- Job: pick up oil from a pump's sump and throw it over the bearings and up to the crown of the cover, from where it drips to an upper bearing.
- Shaft: horizontal, 2,930 rpm, with an M40 thread where the part sits. A ring 50 mm across lies behind it, and a nut clamps it.
- Oil level: 59 mm below the shaft's axis.
- Cover wall: 100 mm from the axis.
- Fixed screw heads stand 3.5 mm behind the part's rear face.
- Mineral oil up to 90 °C.
- One for each pump, 400 a year.

With the oil 59 mm below the axis, the lower bearing sits above it and everything depends on the splash. A disc of 176 mm dips 29 mm into the oil and still clears the cover by 12 mm. Its rim runs at π × 0.176 × 48.8 = 27 m/s.

A smooth edge would carry only a film, so the rim has eight round notches of 16 mm that scoop oil and fling it. Their corners are rounded to 2 mm.

The form is flat, so it is laser cut from 3 mm DC01 sheet and tumbled, with no bending. Standing in oil, it needs no coating. The bore is 40.2 mm, which slides over the M40 thread and keeps the disc nearly centred while the nut clamps it.

CAD program (OpenSCAD, mm):

```openscad
// Drive end slinger.

$fn = 360;

JOURNAL = 40;
SLINGER_D = 176;
SLINGER_T = 3;
SLINGER_NOTCHES = 8;
SLINGER_NOTCH_D = 16;
SLINGER_CORNER = 2;
SLINGER_PIN_AT = 12;
SLINGER_PLAY = 0.2;
bore = JOURNAL + SLINGER_PLAY;
pin_hole = 0;

// Notched disc, with the corners at the notch mouths rounded
module blank() {
    offset(r = SLINGER_CORNER)
        difference() {
            circle(d = SLINGER_D - 2 * SLINGER_CORNER);
            for (i = [0 : SLINGER_NOTCHES - 1])
                rotate(i * 360 / SLINGER_NOTCHES)
                    translate([SLINGER_D / 2, 0])
                        circle(d = SLINGER_NOTCH_D + 2 * SLINGER_CORNER);
        }
}

module disc() {
    linear_extrude(height = SLINGER_T)
        difference() {
            blank();
            circle(d = bore);
            if (pin_hole > 0)
                translate([SLINGER_PIN_AT, 0])
                    circle(d = pin_hole);
        }
}

disc();
```
